The upper deck of a racing quadcopter carries the battery and an action camera. Origin at the craft's centre, y to the tail, in mm.

- It rests on eight pillars with M3 threads at (±12, -72.5), (±12, -27.5), (±12.6, 24) and (±10, 65.7).
- It takes the tabs of two 1.5 mm upright plates at x = ±11.75, y = -35 and -66. The tabs are 6.1 long and 1.9 high, and need locating lengthwise.
- Payload is 0.3 kg at up to 8 g, which is 24 N.
- A 15 mm strap wraps round the deck near the middle and must not creep fore or aft.
- A flight camera pivots at y = -58, 14 below the deck, and looks forward and up to 45 degrees.
- Propeller tips pass 17.5 from the centre line at y = ±72.
- It must be light, and must not splinter if broken.

I choose 2 mm 7075-T6 plate, milled flat: it bends instead of splintering, and its thickness just covers the 1.9 mm tabs.

The worst span is the 51.5 mm between the middle pillars. With 24 N at its centre the moment is 24 x 51.5 / 4 = 309 N mm. The narrowest row between windows still has about 12 mm of metal, so the stress is about 38 MPa. That leaves room for the windows that lighten the deck.

A waist 26.8 mm wide holds the strap between shoulders 19.5 mm apart, so it cannot creep far. At the nose, a notch 16.8 mm wide opens the camera's view upward. The deck there is 30 mm wide, which keeps it 2.5 mm inside the propeller tips in plan. It swells around the middle pillars to keep metal outside their holes. The tab slots have round ends that touch the tabs' corners and centre them.

The model, in FreeCAD:

```python
"""Top plate."""

import math

import FreeCAD as App
import Part
from FreeCAD import Vector

M3_HOLE = 3.2
PLATE_T = 2
SIDE_T = 1.5
STANDOFFS = [(side * x, y) for x, y in ((12, -72.5), (12, -27.5), (12.6, 24), (10, 65.7)) for side in (-1, 1)]
WINDOW_R = 1  # corners of all windows
TOP_OUTLINE = [(8.4, -61.5, 8.2), (8.4, -76, 3.2), (15, -76, 3.2), (15, -31.5, 2), (17, -27.5, 5), (15, -23.5, 2),
               (15, -12, 2), (13.4, -9, 2), (13.4, 4, 2), (15, 7.5, 2),  # waist for the battery strap
               (15, 19.5, 2), (17.4, 24, 5), (15, 28.5, 2), (13.2, 69, 3.2), (7.6, 69, 3), (4, 62.5, 3), (3.8, 55.8, 3.4)]
TOP_WINDOWS = [[(0, -42), (7.4, -31), (0, -24.6)], [(7.6, -21), (0, -8.2)], [(0, 1), (7.2, 14)], [(0, 16.6), (7.2, 23), (0, 34.4)]]
TOP_WINDOW_PAIRS = [[(2, -51), (9.8, -61), (9.8, -40)], [(2, -3.5), (9.3, -14.5), (9.3, 8)], [(1.3, 46), (9.8, 31), (8.3, 58)]]
CAMERA_W = 22  # the standard mini camera bay
SIDE_X = (CAMERA_W + SIDE_T) / 2
TABS = (35, 66)
SLOT_L, SLOT_W = 7, 1.7  # the slots' round ends centre the tabs by their corners


def both_halves(half):
    """A closed outline from its half at +x."""
    return half + [(-x, *rest) for x, *rest in reversed(half) if x]


def rounded(corners, radius=WINDOW_R):
    """A face through the corners (x, y) or (x, y, radius)."""
    points = [Vector(c[0], c[1], 0) for c in corners]
    arcs = []
    for i, corner in enumerate(corners):
        r = corner[2] if len(corner) > 2 else radius
        p = points[i]
        to_last = (points[i - 1] - p).normalize()
        to_next = (points[(i + 1) % len(points)] - p).normalize()
        half_angle = to_last.getAngle(to_next) / 2
        setback = r / math.tan(half_angle)
        inward = (to_last + to_next).normalize()
        arcs.append((p + to_last * setback,
                     p + inward * (r / math.sin(half_angle) - r),
                     p + to_next * setback))
    edges = []
    for i, (start, middle, end) in enumerate(arcs):
        edges.append(Part.LineSegment(arcs[i - 1][2], start).toShape())
        edges.append(Part.Arc(start, middle, end).toShape())
    return Part.Face(Part.Wire(edges))


def windows(single, pairs):
    return [rounded(both_halves(w)) for w in single] + [rounded([(side * x, y) for x, y in w]) for w in pairs for side in (-1, 1)]


def slot(x, y):
    """A face of a slot along y, centred on (x, y)."""
    r = SLOT_W / 2
    h = SLOT_L / 2 - r
    return Part.Face(Part.Wire([
        Part.LineSegment(Vector(x + r, y - h, 0), Vector(x + r, y + h, 0)).toShape(),
        Part.Arc(Vector(x + r, y + h, 0), Vector(x, y + h + r, 0), Vector(x - r, y + h, 0)).toShape(),
        Part.LineSegment(Vector(x - r, y + h, 0), Vector(x - r, y - h, 0)).toShape(),
        Part.Arc(Vector(x - r, y - h, 0), Vector(x, y - h - r, 0), Vector(x + r, y - h, 0)).toShape(),
    ]))


TAB_SLOTS = [(side * SIDE_X, -along) for side in (-1, 1) for along in TABS]

up = Vector(0, 0, PLATE_T)
plate = rounded(both_halves(TOP_OUTLINE)).extrude(up)
cutouts = [w.extrude(up) for w in windows(TOP_WINDOWS, TOP_WINDOW_PAIRS)]
cutouts += [slot(x, y).extrude(up) for x, y in TAB_SLOTS]
cutouts += [Part.makeCylinder(M3_HOLE / 2, PLATE_T, Vector(x, y, 0)) for x, y in STANDOFFS]

result = plate.cut(cutouts)
Part.show(result)
```
